Two lugs hang a tow robot's draw link from its swing plate and limit how far the link tips. Stations run aft from the swing axis, heights from the floor with the lift down. The swing plate is 12 mm thick, from height 63 to 75; its 47 mm wide neck ends at station 60. The link turns on a 12 mm pin at station 72, height 49, in flanged bushes of 18 mm outside diameter, 9 mm under a 3 mm flange. The link's side bars start 37 mm from the centre plane. Its 6 mm web runs between them from station 91 aft, height 57 to 63 when level, and must be stopped there and at 27 degrees up. The lift plate passes above at height 82; it rises with the swing plate but does not turn with it. Below lies the frame's tail, height 44 to 50, whose corners reach 56 mm from the swing axis; the lugs swing past it 52 degrees each way. Each lug takes 250 N of pull and, with the hook loaded, about 750 N from the resting web. We need 300 a year.

The lug is a hinge and two end stops, and a laser cuts all three in one outline from 10 mm S355.

Its upper part lies against the edge of the swing plate's neck, from height 58 to 78. It stands past the plate above and below, which leaves a corner for a fillet weld on each side and 4 mm under the lift plate. Below height 52 the lug keeps aft of station 56, and so swings past the tail's corners with over 4 mm to spare.

The stops form a mouth round the link's web. The lower lip is level at height 57, where the web rests. The upper lip is the web's top face turned through 27 degrees about the pin, so the web meets it flat. The toe under the resting web is about 20 mm deep at its root, and 750 N hardly stresses it.

The bush has 5 mm of steel below it. Both lugs are reamed together after welding, because the pin needs one straight line through them. A hole cut at the bush's full 18 mm would leave the reamer nothing, so the laser cuts it at 17 mm, to be opened with a core drill and then reamed to 18 mm.

The model, in build123d:

```python
"""Swing lug. x runs aft from the swing axis and y up from the floor. The link's web moves in its mouth."""

from build123d import *

ROCK_BUSH = (12, 18, 12, 24, 3)
FLOAT = 27
HINGE_Z = 49
HINGES = (72, 285)
LINK_H = 28
LINK_WEB = (91, 255)
LINK_WEB_T = 6
LINK_LOW, DRAWBAR_Z = HINGE_Z - LINK_H / 2, HINGE_Z + LINK_H / 2
LINK_WEB_Z = DRAWBAR_Z - LINK_WEB_T
EAR_T = 10
TOE_L = 10
REAM_STOCK = 1  # left on the hole's diameter for the core drill and the reamer, after welding
LUG_CORNERS = ((87, 78), (22, 78), (22, 58), (50, 58), (56, 52), (56, 42), (63, LINK_LOW), (86, LINK_LOW), (LINK_WEB[0] + TOE_L, 45))  # station, height


def holes(points, d):
    """Round holes in the sketch that is being drawn."""
    with Locations(*points):
        Circle(d / 2, mode=Mode.SUBTRACT)


def floated(pin, *corners):
    """Where corners of the draw link come to lie when it has turned through FLOAT about the pin at that station."""
    return [Vector(pin, HINGE_Z) + (Vector(corner) - Vector(pin, HINGE_Z)).rotate(Axis.Z, FLOAT) for corner in corners]


front = LINK_WEB[0]
lower = [(front + TOE_L, LINK_WEB_Z), (front - 2, LINK_WEB_Z)]
upper = floated(HINGES[0], (front - 2, DRAWBAR_Z), (front + 8, DRAWBAR_Z))
with BuildPart() as lug:
    with BuildSketch() as outline:
        Polygon(*lower, *upper, *LUG_CORNERS, align=None)
        fillet(outline.vertices(), 1.5)
        holes([(HINGES[0], HINGE_Z)], ROCK_BUSH[1] - REAM_STOCK)
    extrude(amount=EAR_T)

result = lug.part
```
